Design the lower body of a lever-operated test socket soldered to a circuit board. Zero is its centre on the board; sizes in mm.

- Case opening: 33.5×15.5.
- Contacts: 14 U-shaped strips, 1.49 across, 3.5 wide, bend radius 0.55 outside. Fixed faces at x −5.14 to 10.1, pitch 2.54, y ±3.81. Tails, 0.5×0.15, sit 1.5 towards +y.
- Slide: 13 wide, x −7.43 to 12.4, nose 3.6 wide to x −9.8, underside z 3.8; moves back 0.6.
- Lever: 1.4 wire, axis x −11.5, z 9; crank sweeps radius 1.7 within y ±3.7, only from 10° above +x (shut) to 83° below it (open); collar 2.2×1.2 at y 5.6; arm at y −6.5 rests on this part when shut.
- Clip under the collar: 5×1.4, foot at z 7.
- Cover: from z 9; pegs 1.2×1.5 at (14.5, 3.3) and (−14.5, −3.3); 1.8 holes at x ±14.25.
- Board: 1.6 thick, 1.6 holes at (−5.14, −5.31) and (7.56, 2.31).

The lever's axis pushes back with 23 N.

Solder heat travels up the tails, so I choose PBT with 30% glass, which also suits thin moulded walls. The body is 33×15 mm and 9 mm high, and ends on the lever's axis. Half of each bearing is then an open trough that the mould can form.

Each contact drops into a wedge pocket whose walls lean 10°, so its bend centres itself. The floor below is 0.8 mm. Troughs 4 mm wide above the pockets let the fingers swing, and the deck beside them carries the slide with 0.1 mm at each side. The side walls are about 0.87 mm at the deck and 0.78 mm at the rim.

A step at z 8.3 stops the lever's arm. Two 1.5 mm feet enter the board and take side loads off the soldered tails. Both ends and the middle are hollowed from below, so that thick places don't sink. Pilot holes of 1.3 mm take 1.6 mm screws from the cover.

The model, in FreeCAD:

```python
"""Socket base."""

from math import radians, sqrt, tan

import FreeCAD as App
import Part
from FreeCAD import Vector

DRAFT = 1.5
RIB_DRAFT = 0.5
BOARD_T = 1.6
SOCKET_L, SOCKET_W, SOCKET_H, SOCKET_R = 33, 15, 12, 1.5
PITCH, ROWS, WAYS, LAST_WAY_X = 2.54, 7.62, 7, 10.1  # dual in-line grid
SPLIT_Z, DECK_Z, FLOOR_Z, SOCKET_WALL = 9, 3.8, 0.8, 0.9
POCKET_TOP = 2.2
POCKET_DRAFT = 10
TAIL_HOLE = 1
CORE_H, CORE_RIB, CORE_SLOT = 6, 4, 1.8  # hollows in the underside
SLOT_W = 4
RIB_T = 1.05
SOCKET_SCREWS = 28.5
SOCKET_SCREW_D = 1.6
PEG_X = 14.5
PEG_Y = 3.3
PEG_D = 1.2
FOOT_D = 1.5
PLAY = 0.2  # between moulded parts that run
PIVOT_X = -11.5
LEVER_D = 1.4
NOTCH_Y = -5.3
NOTCH_X = PIVOT_X + 0.85
CRANK_ROOM = 7.8
COLLAR_Y, COLLAR_L = 5.6, 1.2  # a head on the far journal locates the lever
HEAD_D = 2.2
STRIP_T = 0.15
FINGER_W = 3.5
STRIP_R = 0.4
TAIL_W = 0.5
STROKE = 0.6
TOOTH_T = 0.8
END_BAR = 1.5  # the slide's far end, which carries both outer rows of teeth
CLIP_L = 5
CLIP_W = 1.4
CLIP_Z = 7
SHARP_R = 0.001  # a practically sharp inner corner, where a cone can start
ROW_SIDES = (ROWS / 2, -ROWS / 2)
WAY_X = [LAST_WAY_X - PITCH * k for k in reversed(range(WAYS))]
WAY_SPOTS = [(x, y) for y in ROW_SIDES for x in WAY_X]
WAY_W = PITCH - RIB_T
TAIL_Y = (FINGER_W - TAIL_W) / 2
PEG_SPOTS = [(PEG_X, PEG_Y), (-PEG_X, -PEG_Y)]
FOOT_SPOTS = [(WAY_X[0], -ROWS / 2 - TAIL_Y), (WAY_X[-2], ROWS / 2 - TAIL_Y)]
SLIDE_START, SLIDE_END = WAY_X[0] - WAY_W - TOOTH_T, LAST_WAY_X + STROKE + PLAY + END_BAR
CRANK_ROOM_X = PIVOT_X - LEVER_D / 2 - 2 * PLAY
SLIDE_ROOM_X = SLIDE_START - STROKE


def journal_seat():
    """The lever's bearing and the groove for its collar, half in the base and half in the cover. The fingers press the journals to one side, so the play costs no stroke."""
    bearing = Part.makeCylinder(
        (LEVER_D + PLAY) / 2,
        COLLAR_Y - NOTCH_Y,
        Vector(PIVOT_X + PLAY / 2, NOTCH_Y, SPLIT_Z),
        Vector(0, 1, 0),
    )
    half_groove = COLLAR_L / 2 + PLAY
    groove = Part.makeCylinder(
        HEAD_D / 2 + PLAY,
        2 * half_groove,
        Vector(PIVOT_X, COLLAR_Y - half_groove, SPLIT_Z),
        Vector(0, 1, 0),
    )
    return bearing.fuse(groove)


def place(tool, spots, z):
    """Copies of a tool at the spots, at height z."""
    return [tool.translated(Vector(x, y, z)) for x, y in spots]


def rectangle(length, width, z):
    """A centred rectangular wire at height z."""
    x, y = length / 2, width / 2
    return Part.makePolygon(
        [Vector(-x, -y, z), Vector(x, -y, z), Vector(x, y, z), Vector(-x, y, z), Vector(-x, -y, z)]
    )


def block(length, width, height, draft):
    """A rectangular block that narrows away from its start by the draft."""
    inset = 2 * abs(height) * tan(radians(draft))
    return Part.makeLoft(
        [rectangle(length, width, 0), rectangle(length - inset, width - inset, height)], True, True
    )


def pin(diameter, height, draft):
    """A round pin that narrows away from its start by the draft."""
    inset = abs(height) * tan(radians(draft))
    return Part.makeCone(
        diameter / 2, diameter / 2 - inset, abs(height), Vector(0, 0, 0), Vector(0, 0, height)
    )


def room(x0, x1, width, z0, z1, y=0):
    """A room from x0 to x1 that opens upwards."""
    return place(block(x1 - x0, width, z1 - z0, -RIB_DRAFT), [((x0 + x1) / 2, y)], z0)


def section(corners, radius, inset, z):
    """A right-angled outline at height z, moved inwards by the inset. The corners run counterclockwise."""
    bends = []
    for i, corner in enumerate(corners):
        u = (corner - corners[i - 1]).normalize()
        v = (corners[(i + 1) % len(corners)] - corner).normalize()
        turn = u.cross(v).z  # 1 at outer corners, -1 at inner ones
        r = max(radius - inset, 0) if turn > 0 else SHARP_R + inset
        p = corner + (v - u) * (inset * turn) + Vector(0, 0, z)
        bends.append((r, p - u * r, p + (v - u) * (r * (1 - sqrt(0.5))), p + v * r))
    edges = []
    for i, (r, start, middle, end) in enumerate(bends):
        edges.append(Part.LineSegment(bends[i - 1][3], start).toShape())
        if r > 0:
            edges.append(Part.Arc(start, middle, end).toShape())
    return Part.Wire(edges)


def tapered(points, height, radius=0):
    """A right-angled outline raised from z = 0, narrowing by the rib draft."""
    corners = [Vector(x, y, 0) for x, y in points]
    inset = height * tan(radians(RIB_DRAFT))
    return Part.makeLoft(
        [section(corners, radius, 0, 0), section(corners, radius, inset, height)], True, True
    )


inner_x, inner_w = SOCKET_L / 2 - SOCKET_WALL, SOCKET_W - 2 * SOCKET_WALL
pocket_l = WAY_W - 2 * (STRIP_R + STRIP_T) * (1 - tan(radians(45 - POCKET_DRAFT / 2)))
screw_spots = [(-SOCKET_SCREWS / 2, 0), (SOCKET_SCREWS / 2, 0)]

outline = [
    (-SOCKET_L / 2, -SOCKET_W / 2),
    (SOCKET_L / 2, -SOCKET_W / 2),
    (SOCKET_L / 2, SOCKET_W / 2),
    (-SOCKET_L / 2, SOCKET_W / 2),
]
base = tapered(outline, SPLIT_Z, SOCKET_R)

# rooms for slide and crank
base = base.cut(room(SLIDE_ROOM_X, SLIDE_END + PLAY, inner_w, DECK_Z, SPLIT_Z))
base = base.cut(room(CRANK_ROOM_X, SLIDE_START, CRANK_ROOM, DECK_Z, SPLIT_Z))

# pockets for the clip and the cover's pegs
clip_pocket = block(CLIP_L + 2 * PLAY, CLIP_W + PLAY, SPLIT_Z - CLIP_Z, -RIB_DRAFT)
base = base.cut(place(clip_pocket, [(PIVOT_X, COLLAR_Y)], CLIP_Z))
base = base.cut(place(pin(PEG_D + PLAY / 2, SPLIT_Z - CLIP_Z, -RIB_DRAFT), PEG_SPOTS, CLIP_Z))

# troughs in which the fingers swing
for y in ROW_SIDES:
    base = base.cut(room(SLIDE_START, LAST_WAY_X + 2 * PLAY, SLOT_W, POCKET_TOP, DECK_Z, y))

# each contact's bend seats in a wedge
wedge = block(pocket_l, FINGER_W, POCKET_TOP - FLOOR_Z, -POCKET_DRAFT)
base = base.cut(place(wedge, [(x - WAY_W / 2, y) for x, y in WAY_SPOTS], FLOOR_Z))

# holes for the tails
tail_dx = PLAY - TAIL_HOLE / 2
tail_dy = (SLOT_W - PLAY / 2) / 2 - TAIL_HOLE / 2
tail_hole = block(TAIL_HOLE, TAIL_HOLE, -POCKET_TOP, DRAFT)
base = base.cut(place(tail_hole, [(x + tail_dx, y + tail_dy) for x, y in WAY_SPOTS], POCKET_TOP))

# hollows in both ends
crank_wall_x = CRANK_ROOM_X - SOCKET_WALL
crank_wall_y = CRANK_ROOM / 2 + SOCKET_WALL
slide_wall_x = SLIDE_ROOM_X - SOCKET_WALL
end_wall_x = SLIDE_END + PLAY + SOCKET_WALL
end_hollows = [
    tapered(
        [
            (-inner_x, CORE_RIB / 2),
            (crank_wall_x, CORE_RIB / 2),
            (crank_wall_x, crank_wall_y),
            (slide_wall_x, crank_wall_y),
            (slide_wall_x, inner_w / 2),
            (-inner_x, inner_w / 2),
        ],
        CORE_H,
    ),
    tapered(
        [
            (end_wall_x, CORE_RIB / 2),
            (inner_x, CORE_RIB / 2),
            (inner_x, inner_w / 2),
            (end_wall_x, inner_w / 2),
        ],
        CORE_H,
    ),
]
base = base.cut(end_hollows)
base = base.cut([hollow.mirror(Vector(0, 0, 0), Vector(0, 1, 0)) for hollow in end_hollows])

# hollows under the deck
deck_hollow = tapered(
    [
        (CRANK_ROOM_X, -CRANK_ROOM / 2),
        (SLIDE_START - SOCKET_WALL, -CRANK_ROOM / 2),
        (SLIDE_START - SOCKET_WALL, -CORE_SLOT / 2),
        (SLIDE_END, -CORE_SLOT / 2),
        (SLIDE_END, CORE_SLOT / 2),
        (SLIDE_START - SOCKET_WALL, CORE_SLOT / 2),
        (SLIDE_START - SOCKET_WALL, CRANK_ROOM / 2),
        (CRANK_ROOM_X, CRANK_ROOM / 2),
    ],
    DECK_Z - SOCKET_WALL,
)
base = base.cut(deck_hollow)

# the lever lies on this step
step = Part.makeBox(
    SOCKET_L,
    SOCKET_W,
    SOCKET_H,
    Vector(NOTCH_X - SOCKET_L, NOTCH_Y - SOCKET_W, SPLIT_Z - LEVER_D / 2),
)
base = base.cut(step)
base = base.cut(journal_seat())

# pilot holes
base = base.cut(place(pin(2 * 0.41 * SOCKET_SCREW_D, -SPLIT_Z, RIB_DRAFT), screw_spots, SPLIT_Z))

base = base.fuse(place(pin(FOOT_D, -BOARD_T, DRAFT), FOOT_SPOTS, 0))

result = base.removeSplitter()
Part.show(result)
```
